If a robot's turning axis runs away, a dog on the turret must hit something that stops it, absorbs energy by giving way, and can be renewed without touching the castings. That something stands in a socket of 22 mm diameter and 36 mm depth in the base, 146 mm from the axis, where an M8 set screw presses on it from the side 12 mm below the base's top. The dog's lower edge passes 16 mm above that top, its cast sides spread upward by 1.2 degrees each, and other lugs pass at 33 mm. At its peak current the motor can press with about 1,580 N·m about the axis, and 300 robots are built a year.

The stop has to stand up to the motor, yet bend before the iron round it breaks. Mild steel does both, because it yields early and stretches far.

It is a plain pin turned from bar, 21.92 mm across, so it slides into the socket by hand. At 66 mm long it fills the socket and stands 30 mm proud. That overlaps the dog by 14 mm and stays 3 mm under the other lugs.

The motor's peak gives 1,580 / 0.146 = 10.8 kN. As the dog's sides spread upward, it first meets the pin at the upper chamfer, 29 mm above the root. Bending stress is 10,800 × 29 / 1,034 = 303 MPa, above the yield of 225 at this thickness, so the motor alone can leave the pin bent, and it must then be renewed. It still holds the motor: only at 225 × 1,755 / 29 = 13.6 kN does the whole section yield and the pin start to fold. Once it leans by more than 1.2 degrees, the dog bears on it just above the bevel of its lower edge, 17 mm above the root, and folding it further takes 225 × 1,755 / 17 = 23.2 kN. How much energy that takes, and whether the iron round the socket stands that force, is to be tested.

Both ends have a 1 mm chamfer. There is no groove for the set screw, so the pin goes in at any angle.

CAD program (CadQuery, mm):

```python
"""J1 stop pin, drawn about its own axis; z counts from the underside of the base, whose top is at 200."""

import cadquery as cq

SLIP_PLAY = 0.08
BASE_TOP = 200
STOP_SOCKET_D = 22
STOP_SOCKET_DEPTH = 36

# soft steel: it bends to take a runaway of J1, and is then renewed
STOP_PIN_D = STOP_SOCKET_D - SLIP_PLAY
STOP_PIN_START = BASE_TOP - STOP_SOCKET_DEPTH
STOP_PIN_END = 230
STOP_PIN_EDGE = 1

result = (
    cq.Workplane("XY", origin=(0, 0, STOP_PIN_START))
    .circle(STOP_PIN_D / 2)
    .extrude(STOP_PIN_END - STOP_PIN_START)
    .faces("|Z")
    .edges()
    .chamfer(STOP_PIN_EDGE)
)
```
